- Link between an elbow and the platform of a light robot. Three are used, and all hang on the arms that the servos lift.
- A pivot at each end, 300 mm apart, turning on M3 pins through parallel axes.
- Each pivot takes two flanged ball bearings, 7 mm outside and 2.5 mm wide, with flanges 8.2 mm across that seat on faces 10 mm apart.
- The length must match between bars, because differences tilt the platform.
- Worst side load: 43 N in the swing plane, 40 mm from one pivot, when a stop lands on the bar.
- Mass matters more than strength.
- Three a year.

Here 43 N at 40 mm from a pivot gives 43 × 40 × 260/300 = 1.5 N m. On a 10 × 10 × 1 mm tube that is 15 MPa, so the lightest common square tube will do. It weighs about 30 g where a solid bar would weigh 84.

The 6063 tube is sawn to 312 mm, 6 mm past each pivot, which leaves 2.5 mm of wall beyond the bearing. Both seats are drilled and then reamed to 6.99 mm, straight through front and rear walls, so the bearings of a pair are in line. The flanges stop on the tube's faces, and no shoulder has to be cut inside. A 0.2 mm lead-in starts each bearing square in the thin wall.

All three bars are drilled in the same jig, which makes their 300 mm alike. That matters more than its exact value.

The part in CadQuery (millimetres):

```python
"""Upper bar."""

import cadquery as cq

TUBE, WALL = 10, 1
LINK = 300
BAR_END = 6
BEARING_D = 7
PRESS, SEAT_LEAD_IN = 0.01, 0.2
SEAT_D = BEARING_D - PRESS
UPPER_BAR = dict(start=-BAR_END, end=LINK + BAR_END, seats=(0, LINK))


def drilled_tube(start, end, seats=()):
    """Square tube along X. seats are reamed for the bearings."""
    front = cq.Workplane("XZ", origin=(0, -TUBE / 2, 0))
    back = cq.Workplane("ZX", origin=(0, TUBE / 2, 0))
    seat = (SEAT_D, BEARING_D + 2 * SEAT_LEAD_IN, 90, TUBE / 2)
    return (
        cq.Workplane("YZ", origin=(start, 0, 0))
        .rect(TUBE, TUBE)
        .rect(TUBE - 2 * WALL, TUBE - 2 * WALL)
        .extrude(end - start)
        .copyWorkplane(front)
        .pushPoints([(x, 0) for x in seats])
        .cskHole(*seat)
        .copyWorkplane(back)
        .pushPoints([(0, x) for x in seats])
        .cskHole(*seat)
    )


result = drilled_tube(**UPPER_BAR)
```
